Through this part a vacuum capacitor is emptied and baked at 250 °C, and then it must be closed for life while still on the pump, at a works that can't melt glass shut on a finished vessel. It sits in a 6 mm hole through the 3 mm wall of a copper cup of 82.5 mm outside diameter, and a guard cap with a bore of 7.4 mm, 9.5 mm deep from the cup's surface, later has to be centred on it and cover it completely. The works builds 1,000 capacitors a year.

The vessel has to be shut without melting glass, and soft copper allows that: squeezed hard enough, its clean inner faces weld cold. So this is a turned tube of oxygen-free copper, brazed in open and pinched off after the bake.

It is 4.5 mm outside with a 3 mm bore. The pinch squeezes two walls of 0.75 mm down to 0.3 mm at the edge, and the last 1 mm is solid metal. The flattened end spreads to 6.6 mm, which still leaves 0.4 mm a side in the guard cap. The closed tube stands 9 mm high, 0.5 mm short of the cap's bottom.

A 5.95 mm spigot, 3 mm long, fills the cup's wall and leaves 0.025 mm a side for the braze. Above it, a foot 7.35 mm across and 2 mm high sets the depth, and afterwards centres the guard cap.

The model, in build123d:

```python
"""Exhaust tube. Pinched shut on the pump, after the bake. The copper pump line that was butt-brazed to its tip falls away with the pinch."""

from build123d import *

FIT = 0.05  # comes off the shaft in braze joints and sliding fits
CHAMFER = 0.5
CUP_WALL = 3
STUB_FOOT_L = 2
STUB_BORE = 7.4
EXHAUST_D, EXHAUST_BORE, EXHAUST_L, EXHAUST_HOLE = 4.5, 3, 9, 6
PINCH_L, PINCH_W, PINCH_T, PINCH_SHUT = 3, 6.6, 0.3, 1  # the cold weld that shuts the vessel
UP = (Align.CENTER, Align.CENTER, Align.MIN)
DOWN = (Align.CENTER, Align.CENTER, Align.MAX)


def rim(piece, z):
    """The largest round edge of a piece at that height."""
    return piece.edges().filter_by(GeomType.CIRCLE).filter_by_position(Axis.Z, z - 0.01, z + 0.01).sort_by(SortBy.RADIUS)[-1]


def open_exhaust_tube(length):
    """As it is brazed in: open, for the purge gas while the glass is fused, and then for the pump."""
    with BuildPart() as tube:
        Cylinder((EXHAUST_HOLE - FIT) / 2, CUP_WALL, align=DOWN)
        Cylinder((STUB_BORE - FIT) / 2, STUB_FOOT_L, align=UP)
        Cylinder(EXHAUST_D / 2, length, align=UP)
        chamfer(rim(tube, -CUP_WALL), CHAMFER)
        Hole(EXHAUST_BORE / 2)
    return tube.part


round_l = EXHAUST_L - PINCH_L
with BuildPart() as tube:
    add(open_exhaust_tube(round_l))
    for d, width, end, mode in ((EXHAUST_D, PINCH_W, EXHAUST_L, Mode.ADD), (EXHAUST_BORE, EXHAUST_D, EXHAUST_L - PINCH_SHUT, Mode.SUBTRACT)):
        with BuildSketch(Plane.XY.offset(round_l)):
            Circle(d / 2)
        with BuildSketch(Plane.XY.offset(end)):
            Ellipse(width / 2, PINCH_T / 2)
        loft(mode=mode)

result = tube.part
```
